When an injection mould closes with its ejector plates still forward, four of these pins must push the plates back.

1. The pin's foot rests on the lower of two ejector plates. Take that surface as zero. The upper plate, 25 mm thick, holds the pin down through a 21 mm hole with a recess 26 mm wide and 8.1 mm deep in its underside.
2. The pin then runs through the moving half, first in a 21 mm hole and then in a 20 mm bore from 176 to 226 mm.
3. The parting face is at 226 mm with the plates at rest. The pin must be level with it there, so that the closed mould keeps the plates home.
4. The plates travel 40 mm. The other half strikes the pin's end squarely.
5. The worst load on one pin is 26 kN in compression.
6. 400 pins a year.

Length is the size that counts: 226 mm, so the end is flush when the plates are home.

The pin slides in a steel bore and is struck on its end, so it is 100Cr6, turned, hardened and ground. The shank is 19.96 mm, which gives 0.04 mm of play in the 20 mm bore. The smallest section is the struck end, 18 mm across less its 4 mm centre hole, where 26 kN gives 107 MPa. The 18 mm relief groove under the head sees 102 MPa.

A head of 25 × 8 mm fits the recess with 0.1 mm of end float and 1 mm on diameter. The pin can therefore settle in line with its bore, whatever small error there is between the plates. It has no press seat for the same reason.

The tip has only a 1 mm chamfer, which with the centre hole leaves about three quarters of the shank's section to take the blow. Small centre holes at both ends hold the pin for grinding.

CAD program (CadQuery, mm):

```python
"""Return pin."""

from math import radians, tan
import cadquery as cq

BOTTOM_T = 30
SPACER_H = 105
MOVING_T = 150
PACK_T = 25
DIRT_GAP = 4
MOVING_Z = BOTTOM_T + SPACER_H
PARTING_Z = MOVING_Z + MOVING_T
EJECTOR_Z = BOTTOM_T + DIRT_GAP
RETAINER_Z = EJECTOR_Z + PACK_T
RUN = {20: 0.04, 25: 0.04, 35: 0.06}  # play on diameter, for each bore size
BREAK, GROOVE_R = 1, 1
CENTRE_D, CENTRE_ANGLE = 4, 60
HEAD_H = 8
RETURN_D = 20
PIN_HEAD = 25
RETURN_L = PARTING_Z - RETAINER_Z  # flush with the parting face: the closed mould keeps the plates home


def ring_groove(d, z):
    return (
        cq.Workplane("XZ")
        .pushPoints([(d - GROOVE_R, z)])
        .slot2D(d, 2 * GROOVE_R)
        .revolve(360, (0, 0, 0), (0, 1, 0))
    )


def headed_pin(d, length, head, tip, tip_l):
    """Head, running shank with a groove under the head, tapered tip, and a centre hole in each end."""
    shank_r = (d - RUN[d]) / 2
    centre_depth = CENTRE_D / 2 / tan(radians(CENTRE_ANGLE / 2))
    return (
        cq.Workplane("XZ")
        .polyline([
            (0, centre_depth),
            (CENTRE_D / 2, 0),
            (head / 2 - BREAK, 0),
            (head / 2, BREAK),
            (head / 2, HEAD_H),
            (shank_r, HEAD_H),
            (shank_r, length - tip_l),
            (tip / 2, length),
            (CENTRE_D / 2, length),
            (0, length - centre_depth),
        ])
        .close()
        .revolve(360, (0, 0, 0), (0, 1, 0))
        .cut(ring_groove(d, HEAD_H + GROOVE_R))
    )


RETURN_PIN = (RETURN_D, RETURN_L, PIN_HEAD, RETURN_D - 2 * BREAK, BREAK)

result = headed_pin(*RETURN_PIN)
```
